This is the fixed axle of a pulley in a wire saw's coolant spray. 60 are needed a year.

- Datum: the plane of the wire. The axle stands on a flat bar, 60 mm behind it. The bar is 40 mm wide, with a 9 mm slot for an M8 screw, along which the pulley is set.
- Two sealed ball bearings, 12 mm bore and 16 mm wide together, are centred on the datum. Their inner rings are 17 mm across.
- A fixed cap bears on the inner rings from the front.
- The turning hub has a 38 mm boss that ends 10 mm behind the datum. Its last 2 mm have a 24 mm hole.
- Only the wire drives the hub, at 4,000 rpm. Nothing may touch it, yet gritty coolant must be kept from the bearings.
- At 32 N the wire turns through 90°: 1.41 x 32 = 45 N at the datum.

Grit is the enemy here, and one more rubbing seal would brake a pulley that only the wire drives. So the axle itself forms a labyrinth with the back of the hub.

A step of 23 mm reaches into the hub's 24 mm hole with 0.5 mm all round, and ends 0.8 mm short of the bearing's outer ring. Behind it the post widens to 32 mm, 0.6 mm from the boss's face. Coolant has to pass both gaps, round a corner, before it meets the bearing's own seal.

As a foot, 32 mm leaves 11.5 mm on each side of the 9 mm slot, against 45 N x 60 mm = 2.7 N m.

The inner rings sit on a 12 g6 journal, which ends 0.2 mm short so that the cap clamps them against a 16 mm shoulder. The post is turned from 303 stainless, with an 8.4 mm hole for the M8 screw.

The part in build123d (millimetres):

```python
"""Lead post. Its shoulder steps into the back of the hub, as a labyrinth."""

from build123d import *

POSTS = {"Short post": 18, "Middle post": 34, "Long post": 60, "Lead post": 60}  # from its seat to the wire
LEAD_POST_D = 32
POST_BORE = 8.4
PULLEY_BEARING = 8


def turned(*profile, mode=Mode.ADD):
    """Revolves an outline of (diameter, z) or (diameter, z, corner radius) about z."""
    revolve(Plane.XZ * outline([(d / 2, *rest) for d, *rest in profile]), Axis.Z, mode=mode)


def undercut(d, shoulder, way, deep=0.6):
    """The end of a ground journal that runs up (1) or down (-1) to a shoulder: DIN 509 E. In a bore, "deep" is negative."""
    return (d, shoulder - 2.5 * way), (d - deep, shoulder - 1.4 * way), (d - deep, shoulder, 0.6)


def outline(points):
    """A sketch through (u, v) or (u, v, corner radius)."""
    flat = [p[:2] for p in points]
    if sum(a[0] * b[1] - a[1] * b[0] for a, b in zip(flat, flat[1:] + flat[:1])) < 0:
        flat.reverse()
    with BuildSketch() as sketch:
        Polygon(*flat, align=None)
        for u, v, r in (p for p in points if len(p) == 3):
            fillet(sketch.vertices().sort_by_distance((u, v, 0))[0], r)
    return sketch.sketch


long = POSTS["Lead post"]
d = LEAD_POST_D
shoulder = ((LEAD_POST_D, -10.6), (23, -10.6), (23, -8.8), (16, -8.8))

with BuildPart() as post:
    turned((POST_BORE, -long), (d, -long), *shoulder, (16, -PULLEY_BEARING), *undercut(11.99, -PULLEY_BEARING, -1)[::-1], (11.99, 7.3), (11.4, 7.8), (POST_BORE, 7.8))  # 12 g6

result = post.part
```
